Needed: the exchangeable block that backs the rubber pad of a parallel gripper.

- Datum: the front face of the finger's tang, at its pin hole.
- Tang: 8 mm wide, ends 9.5 mm above the datum, top corners 2 mm radius. M3 threads lie 6 mm above and below the pin hole.
- A 4 mm spring pin stands 2.3 mm out of the tang.
- Pad: 1.5 mm thick, on the front. Its gripping surface lies 6 mm in front of the datum and must reach 27.9 mm above it.
- The screws are M3 × 8 with button heads 5.7 mm across and 1.65 mm high. They go in from the front, through the pad.
- Link ends of 5.2 mm radius turn about an axis 19.5 mm below the datum and 5.5 mm behind it.
- Load: 25 N on the pad, 50 N when one finger takes all the thrust, plus knocks.
- 1,000 a year, two per gripper.

With the pad taking 1.5 mm, the block's front face lies 4.5 mm ahead of the tang. Its back reaches 2 mm behind the tang's face as a groove 8.06 mm wide, which stops the tip from twisting. The spring pin sets its height. The block is milled from 6061-T6, mounting side first and gripping face last, and anodised.

The face is 23 mm wide and 40 mm high, with 6.5 mm top corners. It spreads even 50 N to about 0.06 N/mm² on the pad's back, gentle on both rubber and part. The lower edge stays 3 mm clear of the turning link ends.

Counterbores of 6.2 mm, 2 mm deep, sink the heads below the front face and leave 2.5 mm of metal under them. The pad can therefore stay on while the tip is changed.

The pin's hole goes right through, which is simpler to ream than a blind one; the pad covers it. A 0.4 mm chamfer breaks the rear edges.

CAD program (FreeCAD, mm):

```python
"""Fingertip. Z points up and the front faces -X. The origin lies on the link ends' axis, so the datum is at x = -5.5, z = 19.5."""

import FreeCAD as App
import Part
from FreeCAD import Vector

LEAD_IN = 0.3  # chamfer at the rear mouth of the pin's hole
PILOT = 0.06  # goes on the tang's width, as the groove's play
CLEAR = {2: 2.4, 2.5: 2.9, 3: 3.4, 6: 6.6}  # clearance holes
CARRIER_T = 8
TANG_IN = -5.5
TANG_TOP = 29
PAD_X, PAD_T = -11.5, 1.5
TIP_BACK, TIP_W, TIP_Z, TIP_H, TIP_R, TIP_EDGE = -3.5, 23, 7.4, 40, 6.5, 0.4
TIP_PIN_Z = 19.5
TIP_SCREW_STEP = 12
TIP_BORE = 6.2
TIP_BORE_DEPTH = 2
TIP_PIN_D = 4
GROOVE_R = 1.7
TIP_SCREWS = [TIP_PIN_Z - TIP_SCREW_STEP / 2, TIP_PIN_Z + TIP_SCREW_STEP / 2]


def bore(d, depth, lead=LEAD_IN):
    """What a hole takes away below z = 0, with a lead-in at its open end."""
    r = d / 2
    mouth = Part.makeCone(r, r + lead, lead, Vector(0, 0, -lead))
    return Part.makeCylinder(r, depth - lead, Vector(0, 0, -depth)).fuse(mouth)


def rounded_block(x, width, z, length, height, r):
    """A block that is symmetric about y = 0, from its low x and z, with its two top corners rounded."""
    block = Part.makeBox(length, width, height, Vector(x, -width / 2, z))
    corners = [
        e for e in block.Edges
        if abs(e.CenterOfMass.z - z - height) < 1e-4 and abs(abs(e.CenterOfMass.y) - width / 2) < 1e-4
    ]
    return block.makeFillet(r, corners)


front = PAD_X + PAD_T
tip = rounded_block(front, TIP_W, TIP_Z, TIP_BACK - front, TIP_H, TIP_R)
tip = tip.makeChamfer(TIP_EDGE, [e for e in tip.Edges if abs(e.CenterOfMass.x - TIP_BACK) < 1e-4])

tip = tip.cut(rounded_block(TANG_IN, CARRIER_T + PILOT, 0, TIP_BACK - TANG_IN, TANG_TOP + 0.2, GROOVE_R))

for z in TIP_SCREWS:
    start = Vector(front, 0, z)
    tip = tip.cut(Part.makeCylinder(CLEAR[3] / 2, TIP_BACK - front, start, Vector(1, 0, 0)))
    tip = tip.cut(Part.makeCylinder(TIP_BORE / 2, TIP_BORE_DEPTH, start, Vector(1, 0, 0)))

pin_hole = bore(TIP_PIN_D, TIP_W)
pin_hole.Placement = App.Placement(Vector(TANG_IN, 0, TIP_PIN_Z), App.Rotation(Vector(0, 1, 0), 90))
tip = tip.cut(pin_hole)

result = tip.removeSplitter()
Part.show(result)
```
